Four equal arms form the parallelogram that raises a landing tray by swinging from 10° to 58° above level. Design the arm.

Its two pivots are 300 apart. Each turns on a 12 journal, 7.6 long between the axle's shoulder and the face of a beam or spine. A bought flanged bush goes in each end: 14 outside, 7 long including its 1 mm flange, which faces the beam. Arms work in pairs, joined by round cross ties of 10 diameter with M4 threads in their ends. These sit 38 and 56 from each pivot, on the side away from the beam.

Normally an arm sees under 320 N along its length. If the tray's nose catches as it starts to rise, the actuator can put about 2,000 N along each front arm. Outdoors, wet, grit about. 240 a year.

The bush's 6 mm barrel and the 7.6 mm gap settle the thickness: a flat 6 mm plate, with the flange outside and 0.6 mm of play. That makes it a laser-cut part in 6061. The bush seats are reamed to 14 H7 afterwards, because their distance keeps the tray level; then it is anodised.

The width is 26 mm, which leaves 6 mm round each seat. Two windows 16 mm wide take out about 30 g and leave two 5 mm strips. At 2,000 N these carry 2,000 / (10 x 6) = 33 MPa. Buckling sideways governs: between the inner ties, 188 mm apart, strips as thin as at the windows hold π² x 69,000 x 180 / 188² = 3.5 kN.

The tie screws are countersunk on the beam's side. Only a little over 1 mm is free there, so a raised head would scrape.

CAD program (OpenSCAD, mm):

```openscad
// Link.

$fn = 96;

SCREW = 4;
CLEAR = 4.5;  // ISO 273 clearance hole
LINK_L = 300;
LINK_W = 26;
LINK_T = 6;
LINK_SLOTS = [[88, 143], [151, 218]];
LINK_SLOT_W = 16;
TIES = [38, 56, 244, 262];
LINK_BORE = 14;
eps = 0.01;

module drill(d, depth) {
    translate([0, 0, -eps])
        cylinder(h = depth + 2 * eps, d = d);
}

// For an ISO 10642 head, flush with the top at z = depth.
module countersink(size, depth) {
    head = 1.12 * size;
    drill(CLEAR, depth);
    translate([0, 0, depth - head])
        cylinder(h = head + eps, r1 = 0.05, r2 = head + 0.05 + eps);
}

module window(x, width, r) {
    translate([x[0] + r, -width / 2 + r])
        offset(r = r)
            square([x[1] - x[0] - 2 * r, width - 2 * r]);
}

module link() {
    difference() {
        linear_extrude(height = LINK_T)
            difference() {
                hull()
                    for (x = [0, LINK_L])
                        translate([x, 0])
                            circle(d = LINK_W);
                for (span = LINK_SLOTS)
                    window(span, LINK_SLOT_W, 6);
            }
        for (x = [0, LINK_L])
            translate([x, 0, 0])
                drill(LINK_BORE, LINK_T);  // H7
        for (x = TIES)
            translate([x, 0, 0])
                countersink(SCREW, LINK_T);
    }
}

link();
```
